A music box movement stands on a thin wooden sounding board, and this piece holds the two together for good at each of two places, 46 mm apart. Measured up from the board's underside, the board ends at 3 mm and the movement's cast plate at 9 mm; a hole runs through both, 2.4 mm wide in the wood and 2.2 mm at its narrowest in the casting. The casting's edge lies 2.3 mm from one hole's axis and 3.2 mm from the other's. Up to 8 mm is free below the board. A hand winding against the stop, at 0.5 N·m, loads each place sideways with 11 N. It is fitted at the bench with hand tools, in a dry room, and 100,000 are needed a year.

Three millimetres of wood hold a screw poorly, so the piece goes right through and grips both outer faces. It is 1 mm mild steel wire, soft enough to bend over by hand.

- The wire is folded double. Its two legs lie side by side, 2.1 mm across, and pass the 2.2 mm hole.
- Below the board the fold opens into an eye about 5 mm wide, which can't pull through the 2.4 mm hole. It hangs 4.1 mm down, inside the 8 mm allowed.
- Above the casting both legs are bent flat and then hooked down, 3.9 mm from the hole's axis. That is beyond the edge at either place, so one piece serves both.
- Bends follow a 1 mm radius on the wire's centreline.

The two legs share the 11 N: 11 / (2 × 0.785) = 7 MPa in shear.

CAD program (CadQuery, mm):

```python
"""Tie. Z = 0 is the top of the bedplate, the movement's cast plate, 9 mm above the board's underside."""

import cadquery as cq

BOARD = (88, 50, 3)
TIE_WIRE = 1
PLATE_T = 3.5
FOOT_H = 2.5


def tie_path():
    """A wire folded to an eye under the board; both legs are bent over the bedplate's edge."""
    r, under = TIE_WIRE / 2, -(PLATE_T + FOOT_H + BOARD[2])
    leg = [(4.7, 1.1, -1), (3.9, 1, r), (0, r + 0.06, r), (0, r + 0.06, under - 0.1), (0, 2.3, under - 1.5), (0, 1.2, under - 3.6)]
    return leg + [(x, -y, z) for x, y, z in reversed(leg)]


points = [cq.Vector(*p) for p in tie_path()]
path = cq.Wire.makePolygon(points).fillet(TIE_WIRE)

tie = (
    cq.Workplane(cq.Plane(origin=points[0], normal=points[1] - points[0]))
    .circle(TIE_WIRE / 2)
    .sweep(path)
)

result = tie
```
